In a robot's wrist, a short shaft takes the drive from a bevel gear to a spur pinion.

Measured along the shaft from the point where the bevel gears' axes cross:
- Bevel gear: bore 20, from 26.8 to 47, key 6×6×16. Its teeth push it outward on a 1 mm shim and so on the first bearing.
- Ball bearings 6004 (20 × 42 × 12) at 48 to 60 and 83 to 95. Their inner rings turn with the shaft.
- Pinion: module 2, 17 teeth, bore 15, from 115 to 133, key 5×5×16. Fitted by hand.
- A reducer's flange passes between 100 and 112, with its edge 10 mm from the shaft's axis.
- The shaft must lie between 20 and 137.
- 19 N m at peak, both ways, up to 2,850 rpm, in grease.
- 1,200 a year.

Everything here slides on from one end or the other, so the diameters fall from a collar in the middle: 25 between the bearings, 20 on both seats, then 18 and 15 toward the pinion.

The 18 mm neck clears the passing flange by 1 mm; at 20 mm they would touch. It also gives the pinion a shoulder at 115. Circlips at 25.5 and 133 hold the two gears, so neither needs a press.

The bearing seats are ground 0.01 over size, because their rings turn with the shaft. The gear seats are 0.02 under, for fitting by hand. Both keyseats lie on one line and are milled in one setting.

I use 42CrMo4 bright bar, turned and ground. The pinion's 1.2 kN tooth force bends the neck with about 58 MPa beside the bearing. Torsion is 56 MPa even on the 12 mm core under the pinion's keyseat.

The part in OpenSCAD (millimetres):

```openscad
// Cheek pinion shaft.

$fn = 96;
eps = 0.01;

K5 = 0.01;  // a turning journal stands so far over its bearing's bore
N7 = 0.02;  // a turning seat, or a keyseat, is so much under size
G6 = 0.02;  // a sliding journal is so much under size

// DIN 471 on a shaft: d, groove, slot
CIRCLIP_15 = [15, 14.3, 1.1];
CIRCLIP_20 = [20, 19, 1.3];

// DIN 6885 A: width, length, sunk
KEY_5_SHORT = [5, 16, 3];
KEY_6_SHORT = [6, 16, 3.5];
SHIM = 1;

// Large bevel gear
BEVEL_MODULE = 2.5;
BEVEL_TEETH = 28;
BEVEL_WIDTH = 10;
BEVEL_ADDENDUM = 0.8;
LARGE_BEVEL_BACK = 48;

CHEEK_BEARINGS = [LARGE_BEVEL_BACK, 83];
INNER_SHAFT_D = 15;
B6004_BORE = 20;
B6004_WIDTH = 12;

EDGE = 0.5;  // chamfer on every turned edge

CHEEK_FLOOR = 114;
CHEEK_PLANE = CHEEK_FLOOR + 2;
PINION_START = CHEEK_PLANE - 1;
PINION_HUB = CHEEK_PLANE + 17;

// z of the large bevel gear's toe
BEVEL_PITCH_R = BEVEL_MODULE * BEVEL_TEETH / 2;
TOE_SHARE = 1 - BEVEL_WIDTH / (BEVEL_PITCH_R * sqrt(2));
LARGE_TOE = floor(10 * TOE_SHARE * (BEVEL_PITCH_R - BEVEL_ADDENDUM * BEVEL_MODULE / sqrt(2))) / 10;

PAST_GEAR = 3;  // a shaft's end, with the circlip's groove
CHEEK_KEY = 37;
PINION_KEY = (PINION_START + PINION_HUB) / 2;

SEAT = CHEEK_BEARINGS[0] - SHIM;
COLLAR = CHEEK_BEARINGS[0] + B6004_WIDTH;
NECK = CHEEK_BEARINGS[1] + B6004_WIDTH;

// diameter, from z, to z
CHEEK_SHAFT = [
    [B6004_BORE - G6, LARGE_TOE - PAST_GEAR, SEAT],
    [B6004_BORE + K5, SEAT, COLLAR],
    [B6004_BORE + 5, COLLAR, CHEEK_BEARINGS[1]],
    [B6004_BORE + K5, CHEEK_BEARINGS[1], NECK],
    [18, NECK, PINION_START],  // the bend reducer's flange passes it
    [INNER_SHAFT_D - G6, PINION_START, PINION_HUB + PAST_GEAR]
];

// The (radius, z) line of such steps, with each projecting edge chamfered.
function stepped(steps) = [
    for (k = [0 : len(steps) - 1])
        let (
            d = steps[k][0], r = d / 2, z0 = steps[k][1], z1 = steps[k][2],
            before = k > 0 ? (d - steps[k - 1][0]) / 2 : 9,
            after = k < len(steps) - 1 ? (d - steps[k + 1][0]) / 2 : 9
        )
        each concat(
            before > EDGE ? [[r - EDGE, z0], [r, z0 + EDGE]] : [[r, z0]],
            after > EDGE ? [[r, z1 - EDGE], [r - EDGE, z1]] : [[r, z1]]
        )
];

module lathe(steps) {
    rotate_extrude()
        polygon(concat(
            [[0, steps[0][1]]],
            stepped(steps),
            [[0, steps[len(steps) - 1][2]]]
        ));
}

// On a shaft, from this level up.
module circlip_groove(clip, level) {
    translate([0, 0, level])
        rotate_extrude()
            translate([clip[1] / 2, 0])
                square([clip[0] / 2 + 1 - clip[1] / 2, clip[2]]);
}

module keyseat(shaft_d, key, middle) {
    half = (key[1] - key[0]) / 2;
    hull()
        for (z = [middle - half, middle + half])
            translate([shaft_d / 2 - key[2], 0, z])
                rotate([0, 90, 0])
                    cylinder(d = key[0] - N7, h = key[2] + 0.5);
}

difference() {
    lathe(CHEEK_SHAFT);
    circlip_groove(CIRCLIP_20, LARGE_TOE - CIRCLIP_20[2]);
    circlip_groove(CIRCLIP_15, PINION_HUB);
    keyseat(B6004_BORE, KEY_6_SHORT, CHEEK_KEY);
    keyseat(INNER_SHAFT_D, KEY_5_SHORT, PINION_KEY);
}
```
